A forklift's fork frame hangs on an upper bar and leans against a lower one, along which it slides ±100 mm. If the forks catch on something, the frame must neither lift off nor swing away from the lower bar. Two catches on the frame's back, 380 mm apart, prevent that.

Datum: the frame's rear face and the lower bar's bottom edge.

- The bar lies from 6 to 31 mm behind the frame and is 65 mm high. A wear strip fills the 6 mm.
- A valve on the bar's back begins 16 mm above the bottom edge. The catch must pass under it when the frame is slid on.
- Side plates behind the bar leave free the first 45 mm behind the frame, up to 17 mm above the bottom edge.
- The frame's rear face is flat down to 19 mm below the bar's bottom edge. From there a 20° bevel falls away forward, and the forks' lower hooks slide along it, up to 32.5 mm below that edge.
- In normal running the catch touches nothing.
- Per catch: 1 kN upwards, 2 kN away from the bar.
- 80 a year, on a steel frame.

The catch has to reach under the bar and up behind it, so it's an L-shaped hook welded to the frame. It's sawn 60 mm long from 40 mm square S355 bar, and one milled throat makes the shape.

The throat is 32 mm deep. Bar and strip take 31, so 1 mm of play remains. The hook is welded on with its bearing face 1.5 mm below the bar, and doesn't rub in normal running.

Behind the bar stands a lip 8 mm thick and 16 mm high. With the 1.5 mm gap it rises 14.5 mm above the bar's bottom edge, 1.5 mm below the valve. Pulled with 2 kN about 9 mm above its root, it sees 18 N·m / 640 mm³ = 28 MPa.

The bridge under the bar is 24 mm thick, simply what the square bar leaves, and the 1 kN hardly stresses it.

Its lowest 6 mm stand over the frame's bevel, with a gap of up to 2.3 mm. Weld it down both ends and along the bottom, with a throat of 3 mm, but not along the top: a bead there would run into the wear strip. The bottom bead has 7 mm of room above the forks' hooks. The two ends alone, on 18 mm of flat face, carry both loads: (2 kN × 18 mm + 1 kN × 19 mm) / 324 mm³ + 2 kN / 108 mm² = 188 MPa, and a fillet on S355 takes about 240 MPa.

The model, in CadQuery:

```python
"""Lower hook. It bears nothing, but keeps the frame from lifting off.

It is drawn upside down, with its lip toward -z. The frame's rear face is x = 0, and the bar lies toward -x.
z = 0 is the bearing face, which is welded on 1.5 mm below the bar's bottom edge.
"""

import cadquery as cq

BAR_X = 1369
BAR = (640, 65, 25)
STRIP = (260, 20, 6)
HOOK_L = 60
HOOK_PLAY = 1
LOWER_HOOK = 40
LOWER_LIP = 16
FRAME_X = BAR_X + BAR[2] + STRIP[2]

LOWER_THROAT = FRAME_X - BAR_X + HOOK_PLAY

hook = (
    cq.Workplane("XZ")
    .polyline([
        (0, 0),
        (0, LOWER_HOOK - LOWER_LIP),
        (-LOWER_HOOK, LOWER_HOOK - LOWER_LIP),
        (-LOWER_HOOK, -LOWER_LIP),
        (-LOWER_THROAT, -LOWER_LIP),
        (-LOWER_THROAT, 0),
    ])
    .close()
    .extrude(HOOK_L / 2, both=True)
)

result = hook
```
